A driverless vehicle that carries 1,000 kg has a permanently joined steel frame, and we need the short upright that links its floor members to the next level. It stands on the flat top of a closed 40 mm square tube and ends under another, 122 mm higher; both tubes are 40 mm wide and have no openings there. The worst post carries 7 kN downward, plus 350 N sideways that acts 300 mm above its foot. The whole frame is coated after joining and lives in dusty warehouses. 800 are needed a year.

The post has to pass 7 kN and a modest bending moment between two 40 mm tubes. I use the same width, 40 x 40 x 2.5 box tube in S235, so its walls stand in line with those of its neighbours and can be welded all round. It is sawn square to 122 mm.

Its section is about 359 mm², so 7 kN gives 20 MPa. The side load bends it by 350 N x 0.3 m = 105 N·m, another 26 MPa. Both together are far below the yield of 235.

Both ends close against solid tube walls, so welding would trap hot air inside, which could blow through the last of the seam. A 5 mm hole halfway along one wall lets it out. One hole in one wall is enough, and it costs the section little.

The model, in OpenSCAD:

```openscad
// Lower post, drawn lying along x, with the origin at the middle of its length.

$fn = 96;

FLOOR_Z = 40;
TUBE = 40;
TUBE_WALL = 2.5;
TUBE_R = 5;
MID_Z = 222;
LOWER_POST_L = MID_Z - FLOOR_Z - 1.5 * TUBE;
VENT = [[0, 5]];  // [x, diameter]

module rounded_square(size, r) {
    offset(r = r)
        square(size - 2 * r, center = true);
}

module post(length, holes) {
    difference() {
        rotate([90, 0, 90])
            linear_extrude(height = length, center = true)
                difference() {
                    rounded_square(TUBE, TUBE_R);
                    rounded_square(TUBE - 2 * TUBE_WALL, TUBE_R - TUBE_WALL);
                }
        for (h = holes)
            translate([h[0], TUBE / 2, 0])
                rotate([90, 0, 0])
                    cylinder(d = h[1], h = 4 * TUBE_WALL, center = true);
    }
}

post(LOWER_POST_L, VENT);
```
